At two corners of a pallet shuttle a horizontal guide roller turns on an upright M8 screw that stands on a bracket. The upper end of that screw needs support, and the roller a cover. Datum: the side plate's outer face, the roller's axis along the lane, and the bracket's top.

- Screw axis 53 mm out from the side plate. The sleeve on it ends 27 mm above the bracket; the screw's head comes on top.
- Roller: 66 mm diameter, up to 25.6 mm above the bracket. It must stick out toward the rail, whose web is 88 mm from the side plate.
- Side plate: M6 threads 12 mm up, at ±34 mm.
- Another fitting overhangs the side plate by 2 mm, from 34 mm up; the bracket ends at +79 mm toward the vehicle's end.
- The roller is pushed toward the side plate with up to 1.75 kN, shared by bracket and guard.
- 400 a year.

A single piece of 3 mm S235 sheet does both jobs: laser-cut, with two flanges bent down and zinc plated. Its top lies on the sleeve, 27 to 30 mm above the bracket, and a 9 mm hole takes the M8 screw. The screw is then held at both ends, where the bracket alone would leave it a cantilever.

One flange lies flat on the side plate and takes the two M6 bolts. The roller's push runs along the top sheet and through the bend into the side plate, so the bolts mainly hold the guard in place.

The second flange closes the side toward the vehicle's end, at +61 mm. Both flanges stop 15 mm short of the corner where their outer faces would meet, so the two bends don't meet and tear. They hang 27 mm from the top, which leaves 3 mm to the bracket. The guard reaches 73 mm out and the roller 86 mm, so 13 mm of roller stays free to meet the rail. The outer corner away from the vehicle's end is cut off at a slant.

CAD program (CadQuery, mm):

```python
"""Wheel guard. Holds the top of a guide wheel's screw; x from the side plate, z = 0 on top, 30 above the bracket.

y runs from the vehicle's middle toward its end; the roller's axis is at y = 659.
"""

import cadquery as cq

CLEAR = {3: 3.4, 4: 4.5, 5: 5.5, 6: 6.6, 8: 9, 10: 11, 12: 13}
FRAME_X = 439
GUIDE_X = 492
GUIDE_Y = 659
GUARD_T, GUARD_Z, GUARD_Y, GUARD_NOSE_Y, GUARD_X, GUARD_DROP = 3, 132, (612, 720), 640, 512, 27
GUARD_BOLT_Y, GUARD_BOLT_Z = (625, 693), 114

GUARD_BOLTS = [(y, GUARD_BOLT_Z) for y in GUARD_BOLT_Y]
GUARD_RELIEF = 3 * GUARD_T  # both flanges stop so far short of the corner between them

wide, (y0, y1), bend = GUARD_X - FRAME_X, GUARD_Y, 2 * GUARD_T


def angle(length):
    """A bent flange along +y from the origin, with its outer faces on x = 0 and z = 0."""
    return (
        cq.Workplane("XZ")
        .moveTo(0, -GUARD_DROP)
        .lineTo(0, -bend)
        .tangentArcPoint((bend, 0), relative=False)
        .lineTo(bend + 1, 0)
        .lineTo(bend + 1, -GUARD_T)
        .lineTo(bend, -GUARD_T)
        .tangentArcPoint((GUARD_T, -bend), relative=False)
        .lineTo(GUARD_T, -GUARD_DROP)
        .close()
        .extrude(-length)
    )


side_flange = angle(y1 - y0 - bend - GUARD_RELIEF).translate((0, y0, 0))
end_flange = (
    angle(wide - bend - GUARD_RELIEF)
    .rotate((0, 0, 0), (0, 0, 1), -90)
    .translate((bend + GUARD_RELIEF, y1, 0))
)

wheel_hole = (
    cq.Workplane("XY")
    .center(GUIDE_X - FRAME_X, GUIDE_Y)
    .circle(CLEAR[8] / 2)
    .extrude(-GUARD_T)
)
bolt_holes = (
    cq.Workplane("YZ")
    .pushPoints([(y, z - GUARD_Z) for y, z in GUARD_BOLTS])
    .circle(CLEAR[6] / 2)
    .extrude(GUARD_T)
)

guard = (
    cq.Workplane("XY")
    .polyline([
        (bend, y0),
        (bend + GUARD_RELIEF, y0),
        (wide, GUARD_NOSE_Y),
        (wide, y1 - bend),
        (bend, y1 - bend),
    ])
    .close()
    .extrude(-GUARD_T)
    .union(side_flange)
    .union(end_flange)
    .cut(wheel_hole)
    .cut(bolt_holes)
)

result = guard
```
